- Holds down one end of a removable food plate on its steel tray.
- Datum: centre of a 4.5 mm round hole in the tray, which is 2.5 thick; distances run toward the plate.
- The plate's end is a tongue 4 thick and at least 17 wide, with a 1 mm chamfer on the upper edge of its tip. Locked, its tip is 3.75 from the datum. While the plate slides in, the tip is at 0.75 at one end of the tray and at 6.75 at the other, and must already be held.
- The plate's full 9 mm height begins 12.75 from the datum, and comes as near as 9.75 during fitting.
- Away from the plate, the tray's bend begins 3.75 from the datum.
- Unlocking bows the plate and lifts each tongue with up to 20 N.
- Must not show above the food face, 9 over the tray.
- Wet, washed daily. 1,600 a year.

One clip has to suit both ends of the tray, so its finger reaches 9.25 mm from the hole's centre. That covers the tongue by 2.5 mm in its farthest position, 1.5 of it behind the chamfer, and stops 0.5 mm short of the plate's body in its nearest.

It is an L of 1.5 mm stainless 304, 11 wide, laser-cut and bent once. At 20 N on the finger's end the bend sees 20 x 9.25 / 4.1 = 45 MPa where it meets the leg. The tenon, only 4 wide, is the weakest section: with no help from the shoulders it sees 20 x 9.25 / 1.5 = 123 MPa in bending and 20 / 6 = 3 MPa in tension. Together that is 126 MPa, and 304 yields at about 210.

The height under the finger decides how well the plate is held, so the clip stands on its own shoulders and not on weld. They set 4.2 mm, which is 0.2 over the tongue. The top is 5.7 above the tray, well below the food face.

A tenon 4 x 1.5 mm drops into the round hole. It is 1.6 long, which leaves 0.9 mm of the hole's depth for a plug weld from below.

CAD program (FreeCAD, mm):

```python
"""Clip. The leg's back is x = 0 and its shoulders z = 0, on the tray; the finger points to +x. The centre of the tray's hole is at x = 0.75, y = 0."""

import math

import FreeCAD as App
import Part
from FreeCAD import Vector

LIGHT = 1.5  # thickness of the sheet, and inside radius of its bend
TONGUE_T = 4
CLIP_W = 11
CLIP_REACH = 10
CLIP_PLAY = 0.2  # over the tongue; the clip stands on its shoulders, which are the brake's gauge edge
CLIP_TENON = 4
TAB_L = 1.6  # length of the tenon; the rest of the hole takes the weld


def elbow(x, z, t, r, leg, reach):
    """Section of an upright sheet, x to x + t, that bends over to +x under z."""
    cx = x + r + t
    cz = z - r - t
    bottom = cz - leg
    k = math.sqrt(0.5)

    outer_start = Vector(x, 0, cz)
    outer_mid = Vector(cx - k * (r + t), 0, cz + k * (r + t))
    outer_end = Vector(cx, 0, z)
    inner_start = Vector(cx, 0, z - t)
    inner_mid = Vector(cx - k * r, 0, cz + k * r)
    inner_end = Vector(x + t, 0, cz)

    finger = Part.makePolygon([outer_end, Vector(x + reach, 0, z), Vector(x + reach, 0, z - t), inner_start])
    upright = Part.makePolygon([inner_end, Vector(x + t, 0, bottom), Vector(x, 0, bottom), outer_start])
    edges = [Part.Arc(outer_start, outer_mid, outer_end).toShape()]
    edges += finger.Edges
    edges += [Part.Arc(inner_start, inner_mid, inner_end).toShape()]
    edges += upright.Edges
    return Part.Face(Part.Wire(edges))


CLIP_H = TONGUE_T + CLIP_PLAY + LIGHT

section = elbow(0, CLIP_H, LIGHT, LIGHT, CLIP_H - 2 * LIGHT, CLIP_REACH)
section.translate(Vector(0, -CLIP_W / 2, 0))
clip = section.extrude(Vector(0, CLIP_W, 0))
tenon = Part.makeBox(LIGHT, CLIP_TENON, TAB_L, Vector(0, -CLIP_TENON / 2, -TAB_L))

result = clip.fuse(tenon).removeSplitter()
Part.show(result)
```
